A robot's thigh links the hip-lift joint to the knee. This piece is its driven side and also reaches across to the bearing plate on the far side. Datum: lift axis, in the outer face; x toward the knee, z inward, mm.
- Knee axis: x 80.
- Horn carriers: flat faces at z 5, each with three M3 threads on a 34 circle. One thread of each points to the other joint. The centre screws need an 8 mm opening.
- Bearing plate: pocket 7.9 x 18.4 at x 50.75, floor at z 61.4; two M3 screws at y ±5.5.
- Moving neighbours beyond z 5: the hip sweeps a radius of 45.2 about the lift axis, and the shin's top end 23.8 about the knee.
- Torque: 1.0 N m at either joint.
- Make six a year.

Between the two sweeps there is free room from x 45.2 to 56.2, and that places the crossing member. A bridge 7.5 mm thick at x 50.75 spans 47 to 54.5 and clears both by about 1.7 mm.

Plate and bridge are one PLA print, on the outer face with the bridge upright, so no joint is needed at the bridge's root. The plate is 5 mm thick with a 22 mm beam and a 35 x 13 mm window. At the window the section modulus is 5 x (22³ - 13³) / (6 x 22) = 320 mm³, so 1.0 N m gives 3 MPa. The bridge crosses the window near its end, so its foot is arched at 45° to print over the gap.

A spigot 1.4 mm high seats on the pocket's floor and locates the far plate, with brass inserts for its screws. The six link screws have their heads sunk 2 mm, and 12 mm fillets blend beam and heads.

The model, in CadQuery:

```python
"""Femur horn plate. The driven plate, with the bridge that reaches across to the bearing plate."""

import math
import cadquery as cq

FEMUR = 80
FEMUR_FACE = -34
M3_CLEAR = 3.4
M3_HEAD_ROOM = 6.2
INSERT_D = 4
INSERT_HOLE = 6
PLAY, EDGE, LEAD_IN, BRIDGING = 0.2, 1, 0.4, 0.4
SERVO_BELOW = -26.6
HORN_TOP = 17.3
HEAD_CIRCLE, HEAD_CORNER, HEAD_EYE, HEAD_BLEND = 34, 4.6, 8, 12
PLATE_T, CARRIER_T, HORN_RECESS, HEAD_SINK = 5, 5, 2, 2
CARRIER_FOOT = HORN_TOP - HORN_RECESS
CARRIER_TOP = CARRIER_FOOT + CARRIER_T
LINK_FACE = CARRIER_TOP + PLATE_T
BACK_T = 3
BACK_IN = SERVO_BELOW - PLAY
BACK_OUT = BACK_IN - BACK_T
BEARING_W = 8
SEAT_LIP = 1.6
SHIM_T = 0.5
BEARING_IN = BACK_OUT - SHIM_T
BEARING_OUT = BEARING_IN - BEARING_W
LUG_Y = FEMUR_FACE + LINK_FACE  # the lugs' seat of the lift and knee servos
BEAM_W, WINDOW_LENGTH, WINDOW_W, WINDOW_R = 22, 35, 13, 2
BRIDGE_X, BRIDGE_T, BRIDGE_CHAMFER, BRIDGE_SCREW_Y, BRIDGE_ARCH = 50.75, 7.5, 2, 5.5, 3
SPIGOT_W, SPIGOT_H, SPIGOT_SINK = 18, 1.4, 1.2  # the spigot's top is the seat
REAR_FACE = LUG_Y - BEARING_OUT + SEAT_LIP
BRIDGE_END = REAR_FACE - PLATE_T - FEMUR_FACE + SPIGOT_SINK - SPIGOT_H


def polar(length, angle):
    return cq.Vector(length * math.cos(math.radians(angle)), length * math.sin(math.radians(angle)))


def counterbore(body, points, depth, d=M3_HEAD_ROOM, hole=M3_CLEAR):
    """A seat for an M3 head that opens toward the printer's bed: a slot and a square carry its roof."""
    slot = (
        cq.Workplane().pushPoints(points).circle(d / 2).extrude(depth + BRIDGING)
        .intersect(cq.Workplane().pushPoints(points).rect(d + 1, hole).extrude(depth + BRIDGING))
    )
    return (
        body.cut(slot)
        .cut(cq.Workplane().pushPoints(points).circle(d / 2).extrude(depth))
        .cut(cq.Workplane().pushPoints(points).rect(hole, hole).extrude(depth + 2 * BRIDGING))
    )


def head_screws(x=0, toward=0):
    """The three screws of a link's head at x; the first lies in the direction toward."""
    return [cq.Vector(x, 0) + polar(HEAD_CIRCLE / 2, toward + 120 * k) for k in range(3)]


def head_outline(x=0, toward=0):
    """The three-cornered head: each side is an arc about the opposite screw."""
    screws = head_screws(x, toward)
    side = HEAD_CIRCLE * math.sin(math.radians(60)) + HEAD_CORNER
    start = screws[0] + polar(HEAD_CORNER, toward - 30)
    outline = cq.Workplane().moveTo(start.x, start.y)
    for k, screw in enumerate(screws):
        angle = toward + 120 * k
        opposite, following = screws[k - 1], screws[(k + 1) % 3]
        outline = (
            outline
            .threePointArc(screw + polar(HEAD_CORNER, angle), screw + polar(HEAD_CORNER, angle + 30))
            .threePointArc(opposite + polar(side, angle + 60), following + polar(HEAD_CORNER, angle + 90))
        )
    return outline.close()


FEMUR_SCREWS = [*head_screws(), *head_screws(FEMUR, 180)]
BRIDGE_SCREWS = [(0, -BRIDGE_SCREW_Y), (0, BRIDGE_SCREW_Y)]

window = (
    cq.Workplane(origin=(FEMUR / 2, 0, 0))
    .box(WINDOW_LENGTH, WINDOW_W, PLATE_T, centered=(True, True, False))
    .edges("|Z").fillet(WINDOW_R)
)

plate = (
    cq.Workplane()
    .box(FEMUR, BEAM_W, PLATE_T, centered=(False, True, False))
    .union(head_outline().extrude(PLATE_T))
    .union(head_outline(FEMUR, 180).extrude(PLATE_T))
    # the inside corners where the beam leaves its heads
    .edges("|Z").filter(lambda e: abs(abs(e.Center().y) - BEAM_W / 2) < 1e-5)
    .fillet(HEAD_BLEND)
    .faces("<Z").edges().chamfer(EDGE / 2)
    .cut(window)
)

# the bridge's foot is arched over the window
arch = (
    cq.Workplane("YZ")
    .polyline([
        (-WINDOW_W / 2, PLATE_T),
        (-WINDOW_W / 2 + BRIDGE_ARCH, PLATE_T + BRIDGE_ARCH),
        (WINDOW_W / 2 - BRIDGE_ARCH, PLATE_T + BRIDGE_ARCH),
        (WINDOW_W / 2, PLATE_T),
    ])
    .close()
    .extrude(FEMUR)
)
spigot = cq.Workplane(origin=(BRIDGE_X, 0, BRIDGE_END)).box(
    BRIDGE_T, SPIGOT_W, SPIGOT_H, centered=(True, True, False)
)
inserts = (
    cq.Workplane(origin=(BRIDGE_X, 0, BRIDGE_END + SPIGOT_H))
    .pushPoints(BRIDGE_SCREWS)
    .circle(INSERT_D / 2)
    .extrude(-INSERT_HOLE)
)
bridge = (
    cq.Workplane(origin=(BRIDGE_X, 0, PLATE_T))
    .box(BRIDGE_T, BEAM_W, BRIDGE_END - PLATE_T, centered=(True, True, False))
    .edges("|Z").chamfer(BRIDGE_CHAMFER)
    .cut(arch)
    .union(spigot)
    .faces(">Z").edges().chamfer(LEAD_IN)
    .cut(inserts)
)

plate = (
    plate.union(bridge)
    .cut(cq.Workplane().pushPoints([(0, 0), (FEMUR, 0)]).circle(HEAD_EYE / 2).extrude(PLATE_T))
    .cut(cq.Workplane().pushPoints(FEMUR_SCREWS).circle(M3_CLEAR / 2).extrude(PLATE_T))
)
result = counterbore(plate, FEMUR_SCREWS, HEAD_SINK)
```
